The stacker's body is steadied by two swivel castors, one each side, and each needs something to hang from. You have two upright steel plates to bridge, with facing sides 227 mm apart. Take the castor's swivel axis as datum: the inboard plate is 117 mm away, the outboard one 110 mm. The inboard plate ends 90 mm ahead of the axis.

The castor has a top plate 110 mm long and 135 mm across, with four M10 screws at ±40 mm fore and aft and ±52.5 mm across. It comes up from below, and the screws are driven from below too. If the empty truck leans wholly on one castor, it pushes up with 7 kN, and its wheel touches the floor up to 35 mm off the axis, in any direction. 120 a year, indoors.

A flat plate between the two uprights does the job. Taken as a beam on two supports, 7 kN near the middle of a 227 mm span gives about 400 N m, and the 35 mm offset adds about 120. A section of 150 × 12.7 mm then works at about 130 MPa, which S355 carries easily, and welded ends make it stiffer still.

The thickness also allows 12.7 mm of M10 thread. The holes are tapped straight into the plate, so nobody has to hold a nut above it.

The plate is 150 mm long, 75 mm each way from the axis. That covers the castor's top plate with 20 mm to spare at both ends, and stays 15 mm inside the end of the inboard upright. It is plasma-cut, drilled and tapped, and welded in along both short edges.

The model, in build123d:

```python
"""Castor seat."""

from build123d import *

SKIN_T = 3.04
FRAME_T = 9.53
PLATE_T = 12.7
BODY_W = 810
SIDE_Y = BODY_W / 2
SHELL_PLAY = 2.66
FRAME_Y = SIDE_Y - SKIN_T - SHELL_PLAY
INNER_Y = FRAME_Y - FRAME_T
WEB_Y = 150
CASTOR_Y = 280
CASTOR_HOLES = [(x, y) for x in (-40, 40) for y in (-52.5, 52.5)]  # screw holes of the castor's top plate, 80 apart fore and aft and 105 across
SEAT_L = 150
CUT = Mode.SUBTRACT


def outline(*corners):
    """A face through corners (u, v), or (u, v, radius) where they are rounded."""
    face = Face(Wire.make_polygon([corner[:2] for corner in corners]))
    for u, v, radius in (corner for corner in corners if len(corner) > 2):
        face = face.fillet_2d(radius, [face.vertices().sort_by_distance((u, v, 0))[0]])
    return face


def frame(u, v, radius=None):
    """A rectangle between two pairs of limits."""
    return outline(*[(a, b, radius) if radius else (a, b) for a, b in ((u[0], v[0]), (u[1], v[0]), (u[1], v[1]), (u[0], v[1]))])


def span(middle, size):
    return middle - size / 2, middle + size / 2


def circles(diameter, points):
    """Round holes in the open sketch."""
    with Locations(*points):
        Circle(diameter / 2, mode=CUT)


with BuildPart() as seat:
    with BuildSketch():
        add(frame(span(0, SEAT_L), (WEB_Y + PLATE_T - CASTOR_Y, INNER_Y - CASTOR_Y)))
        circles(10, CASTOR_HOLES)
    extrude(amount=PLATE_T)

result = seat.part
```
